We need the stub axle on which one side of a drone's camera gimbal pitches. The datum is the outer face of the moving side plate, with distances measured outward.

- The plate is 5 mm thick and has a 6 mm hole. The axle must stay fast in it without a screw.
- A 4 x 9 x 4 mm ball bearing sits in a fixed cradle, its near side at 7.5 mm. Its inner ring is 5.6 mm across outside, and nothing on the axle may rub the outer ring.
- An M2 screw with a 0.3 mm washer clamps the inner ring from outside.
- The cradle begins at 4 mm, with a 7.8 mm hole there for the axle to pass.
- Radial load at the bearing reaches 120 N when the gimbal hits its stops.
- It is used outdoors, and 50 are needed a year.

The axle is turned from 303 stainless, which needs no coating that would alter its fits. The bearing journal is cut first, then the end that goes into the plate.

That end is 6.025 mm for a press fit in the 6 mm hole, 5 mm long like the plate, with a tapered start. A 9 mm collar seats on the plate's face and sets the depth; it is 3 mm long and ends 1 mm short of the cradle.

From there a 5.4 mm neck passes the 7.8 mm hole with 1.2 mm all round. Its end at 7.5 mm is the bearing's shoulder, small enough to touch only the inner ring. The 4 mm journal stops 0.1 mm short of the bearing's far side, so the washer clamps the ring and not the axle.

At the plate, 120 N x 9.5 mm / 21 mm³ gives about 54 MPa. At the journal's root, hollow for the M2 thread, it is about 41 MPa.

The part in build123d (millimetres):

```python
"""Pitch axle."""

from build123d import *

ring_cheek = 5
idler_cheek_x = 52
bearing = (4, 9, 4)  # 684: bore, outside, width
pitch_bearing_x = 64.5
pitch_axle_d = 6
journal_thread = 6


def journal(z):
    """An axle's end from z on: shoulder, seat of a 684 bearing, and the M2 hole for the screw that holds it."""
    end = z + bearing[2] - 0.1
    return [(5.4, z - 3), (5.4, z), (bearing[0], z), (bearing[0], end - 0.3), (bearing[0] - 0.6, end), (2, end), (2, end - journal_thread), (0, end - journal_thread)]


pitch_shoulder = pitch_bearing_x - idler_cheek_x - ring_cheek
pitch_axle_profile = [(0, -ring_cheek), (pitch_axle_d - 0.6, -ring_cheek), (pitch_axle_d + 0.025, 0.5 - ring_cheek), (pitch_axle_d + 0.025, 0),
                      (9, 0), (9, 3), (5.4, 3)] + journal(pitch_shoulder)[1:]
profile = pitch_axle_profile

with BuildPart() as piece:
    with BuildSketch(Plane.XZ):
        Polygon(*[(d / 2, z) for d, z in profile], align=None)
    revolve(axis=Axis.Z)

result = piece.part
```
